- Closes the end of an air actuator: it holds a rubber tube and the braided sleeve over it on a plug, airtight.
- Plug, from its shoulder: 13.7 mm diameter for 0.5 mm, widening to 14.5 mm at 1.5 mm, then a step back to 13.7 mm. Two teeth of 14.5 mm for the sleeve lie between 2.5 and 4.9 mm, and two barbs of 13 mm for the tube between 4.9 and 9.5 mm. The sleeve is cut hot, and its melted end lies between the step and the teeth.
- Tube and sleeve together measure 16.8 mm across on the barbs, before they are squeezed.
- The assembler must see both pushed home before anything covers them.
- 0.4 MPa inside, and up to 275 N of pull. The hose swells and bends right at the end of the joint.
- 80 a year.

Both layers have to be seen in place first, so the band is a loose ring that waits on the hose, slides over the joint and is then crimped. It is turned from 6061 in the soft T4 temper, which closes without cracking. Before crimping its bore is 17 mm, to pass the 16.8 mm over the barbs, and its outside 19.2 mm; the program draws it crimped.

Finished, it is 9 mm long, from the start of the plug's taper to the end of the barbs. The bore closes to 15.6 mm. Over the sleeve's teeth that leaves (15.6 - 14.5) / 2 = 0.55 mm, which pinches the braid hard; over the barbs it leaves 1.3 mm for tube and braid, and seals the tube.

Friction isn't trusted with the whole pull. The nose closes to 13.7 mm at its rim, and bears on the plug's taper up to 14.1 mm. The air also pushes the plug out of the hose, with 0.4 x π/4 x 13² = 53 N, so the joint holds up to 328 N. If that ring took it all, its 8.7 mm² would carry 38 MPa.

That locks the band to the plug. The sleeve itself is held by the pinch and by its melted end, which has 0.95 mm of room behind the teeth and only 0.55 mm over them. How much these two hold is not yet known: before any actuator is worn, a crimped sample must be pulled to 500 N, about 1.5 times the 328 N, without the sleeve slipping.

The last 1.2 mm stays open as a bell, to ease the swollen hose out. A plain rim would be a sharp corner at 16.4 mm, and the hose would bend over it: shortened by a quarter, the 35 degree braid opens from 14 to 19 mm inside. So the rim's inner edge has a 0.5 mm radius, turned on the loose ring, and the mouth ends 17.1 mm wide. The ring goes onto the hose with this edge away from the plug.

The part in build123d (millimetres):

```python
"""End band. As crimped. It waits on the hose until bladder and braid are seen to be home against their stops, and is then slid over both. The die stops short of its mouth, which stays a bell for the hose to bend in. z = 0 is the rim of its nose, 0.5 mm from the plug's shoulder, and +z points to the end of the barbs."""

import math
from collections import namedtuple
from build123d import *

PLUG_D = 14.5
LOCK = 1
BRAID_TAIL = 1
Barb = namedtuple("Barb", "root length teeth height")
COLLAR = Barb(13.7, 2.4, 2, 0.4)
BARB = Barb(12.5, 4.6, 2, 0.25)
BAND_D, BAND_BORE, BAND_L, BELL = 18, 15.6, LOCK + BRAID_TAIL + COLLAR.length + BARB.length, (0.4, 1.2)
BELL_R = 0.5  # on the rim's inner edge, over which the swollen hose bends


def band_outside(bore):
    """Crimping keeps the area of the band's wall."""
    return round(math.sqrt(BAND_D ** 2 - BAND_BORE ** 2 + bore ** 2), 2)


bores = ((COLLAR.root, 0), ((COLLAR.root + PLUG_D) / 2, LOCK / 2), (BAND_BORE, LOCK), (BAND_BORE, BAND_L - BELL[1]), (BAND_BORE + 2 * BELL[0], BAND_L))
with BuildPart() as band:
    with BuildSketch(Plane.XZ):
        Polygon(*((band_outside(bore) / 2, z) for bore, z in bores), *((bore / 2, z) for bore, z in reversed(bores)), align=None)
    revolve(axis=Axis.Z)
    fillet(band.edges().filter_by(GeomType.CIRCLE).group_by(Axis.Z)[-1].sort_by(SortBy.RADIUS)[0], BELL_R)

result = band.part
```
